A rotor for 21,000 rpm needs metal at both ends that can be drilled away to balance it to about 3 g·mm, without touching its copper cage. The piece sits on a steel shaft seat of 28.045 mm diameter and must bear against the end face of the rotor core, our datum. A copper ring of the cage lies on that same face: 36 mm bore, 49 mm outside, 6 mm thick. It grows with heat and must stay free. Coil ends with a 54 mm bore surround the space, and a fixed part begins 14 mm from the core. At the front the piece also stands against a 35 mm shoulder of the shaft, 11.5 mm from the core, and so sets the core's place. The rotor may run 100 K above room temperature. With one at each end, 3,000 are needed a year.

I need something easy to drill, non-magnetic so close to the coils, and heavy enough that a small hole counts. Brass C360 does all three, turned with bore and rim in one chucking so the ring itself adds no unbalance.

A 35 mm hub passes through the copper ring with 0.5 mm to spare all round and bears on the core. It is 6.5 mm long, which holds the rim 0.5 mm clear of the copper. The rim is 48 mm across and 5 mm thick, 11.5 mm overall. A hole 4 mm wide and 3 mm deep, with 1.2 mm more for the point of a 118° drill, removes 0.36 g and leaves 0.8 mm of rim in front of the copper; at 20 mm radius that corrects 7.3 g·mm, over twice the limit.

The 28 mm bore is shrunk on with 0.045 mm of grip. Brass outgrows steel by 8.5×10⁻⁶ × 28 × 100 = 0.024 mm at 100 K, so about half the grip remains when hot. Full speed takes an estimated 0.006 mm more.

The model, in build123d:

```python
"""Balance ring. Its hub bears on the core, inside the end ring; its rim is drilled as each rotor's balance needs."""

from build123d import *

EDGE = 0.5
COLLAR_D = 35
FACE_GAP = 0.5
RING_L = 6
ROTOR_BORE = 28
BALANCE_D, BALANCE_T = 48, 5
BALANCE_L = RING_L + FACE_GAP + BALANCE_T


def section(*corners):
    """Half section to revolve, through (diameter, z) corners."""
    with BuildSketch(Plane.XZ) as half:
        with BuildLine():
            Polyline([(d / 2, z) for d, z in corners], close=True)
        make_face()
    return half.sketch


def to_axis(*corners):
    return section((0, corners[0][1]), *corners, (0, corners[-1][1]))


def stepped(start, *steps):
    """Half section of a row of cylinders, each given as (diameter, z of its end)."""
    starts = [start] + [z for _, z in steps]
    return to_axis(*[corner for (d, end), z in zip(steps, starts) for corner in ((d, z), (d, end))])


def rims(piece, *circles):
    """The circular edges at each (diameter, z)."""
    return [e for e in piece.edges().filter_by(GeomType.CIRCLE)
            if any(abs(2 * e.radius - d) < 0.1 and abs(e.arc_center.Z - z) < 0.01 for d, z in circles)]


with BuildPart() as disc:
    revolve(stepped(0, (COLLAR_D, BALANCE_L - BALANCE_T), (BALANCE_D, BALANCE_L)))
    Hole(ROTOR_BORE / 2)
    chamfer(rims(disc, (ROTOR_BORE, 0), (ROTOR_BORE, BALANCE_L), (BALANCE_D, BALANCE_L)), EDGE)

result = disc.part
```
